In a floor-cleaning machine, a water pump and valve stand on the same steel floor plate as the motor controllers. This part keeps a leak or a burst hose away from the electrics.

Measured from the floor plate's front edge and top face:

- A steel table roofs the whole bay, 223 mm up. It rests on its own posts and must not be held up by this part.
- The front covers close the bay 6.5 mm ahead of the floor plate's edge. A lamp behind them comes within 1 mm of that edge.
- The pump's foot and the nearest controller leave a lane 25 mm wide, running front to back.
- The battery's live poles lie 547 mm back and must be screened too.
- A few thin cables cross at one place, 184 mm back and 169 mm up, through a stock rubber grommet for a 30 mm hole. Grommets are held for sheet of 3 and 6 mm.
- No load but splashes and vibration.

300 are needed a year.

A plain wall is enough, so it is one laser-cut sheet of S235, welded to the floor plate and coated with it. A weld along the foot also seals the joint where water would collect.

Of the two grommet thicknesses I take 3 mm. The wall then weighs about 3.1 kg; at 6 mm it would weigh twice that and carry nothing more.

It is 596 mm long, starts 2 mm behind the floor plate's front edge, and ends about 50 mm past the battery's poles. Its height is 221 mm. That leaves 2 mm under the table, so the posts carry the table and the wall doesn't. The only hole in the sheet is the 30 mm one for the grommet, well above any water on the floor. The upper corners are rounded to 6 mm.

The bare sheet would stop a leak that runs over the floor, but not all the spray of a burst hose: the slit under the table is 2 mm high and 596 mm long, the one between the wall's front end and the covers is 8.5 mm wide and as high as the wall, and the grommet alone would stay open round its thin cables. So a strip of soft closed-cell foam, 10 mm thick and 15 mm high, is glued along the top of the wall on the pump's side. It stands 4 mm above the edge, and the table squeezes it by 2 mm without resting on it. A second strip of this foam, 20 mm wide, is glued down the front end. It stands 10 mm past the end, so the covers squeeze it by 1.5 mm, and it is notched to fit round the lamp. It reaches as high as the first strip, which butts against it, so the corner is shut too. The grommet is filled round the cables with sealant once they are laid. Foam and sealant go on after the coating, so the program draws the sheet alone. The rear end stays open, but it lies about 50 mm behind the poles, so no jet from the pump reaches them straight.

CAD program (FreeCAD, mm):

```python
"""Partition."""

import FreeCAD as App
import Part
from FreeCAD import Vector

TABLE = 620  # top of the plate that carries the waste tank
RAIL = (40, 60, 3)
RAIL_LOW = 325
RAIL_TOP = RAIL_LOW + RAIL[1]
FLOOR_T = 6
TABLE_T = 6
FLOOR = RAIL_TOP + FLOOR_T
GROMMET_HOLE = 30
PARTITION_T = 3
PARTITION_Y = (4, 600)
PARTITION_HOLE = (186, 560)

(front, back), top = PARTITION_Y, TABLE - TABLE_T - 2  # foam strips, glued on after coating, close the gaps above and in front
wall = Part.makeBox(back - front, top - FLOOR, PARTITION_T, Vector(front, FLOOR, 0))
corners = [
    e for e in wall.Edges
    if abs(e.CenterOfMass.y - top) < 0.001 and abs(e.CenterOfMass.z - PARTITION_T / 2) < 0.001
]
wall = wall.makeFillet(6, corners)
wall = wall.cut(Part.makeCylinder(GROMMET_HOLE / 2, PARTITION_T + 2, Vector(*PARTITION_HOLE, -1)))

result = wall
Part.show(result)
```
